- Stops a bearing pin from creeping out of a robot's link arm.
- Pin: 50 mm across, its end flush with the floor of a milled recess in the iron arm.
- Recess: 106 x 64 mm with corners of radius 31, about 7 deep, centred on the pin.
- A grease nipple with a 9 mm hexagon stands in the middle of the pin and must stay within reach.
- The pin carries up to 50 kN across its axis. If it leans by 1°, about 0.9 kN acts along it.
- It has to come off with hand tools when the cylinder is changed.
- Quantity: 1,000 a year. Dusty hall.

A strip across the pin's end is all this needs. It is laser cut from S235, 5 thick, 102 x 42 with corners of 20, so it drops into the recess. Tumbling takes off the burr, and powder coating keeps rust away.

Two M8 screws hold it, 38 either side of the middle. That puts their holes well outside the pin's bore of 50, with sound iron round the threads.

A hole of 13 in the centre clears the nipple's hexagon, which is 10.4 over its corners, so the pin is greased with the keeper in place. The strip is weakest there. As a beam on two screws it bends with 0.9 x 76 / 4 = 17 N m. The section left, 29 x 5, has 121 mm³, which makes 141 MPa against a yield of 235.

The part in CadQuery (millimetres):

```python
"""Pin keeper."""

import cadquery as cq

CLEARANCE = {3: 3.4, 4: 4.5, 5: 5.5, 6: 6.6, 8: 9, 10: 11, 12: 13.5, 16: 17.5, 20: 22, 24: 26}
KEEPER = (102, 42)
size = KEEPER
thick = 5
corner = 20
centre_hole = 13

result = (
    cq.Workplane("XY")
    .box(*size, thick, centered=(True, True, False))
    .edges("|Z")
    .fillet(corner)
    .faces(">Z")
    .workplane(origin=(0, 0, thick))
    .hole(centre_hole)
    .pushPoints([(38, 0), (-38, 0)])
    .hole(CLEARANCE[8])
)
```
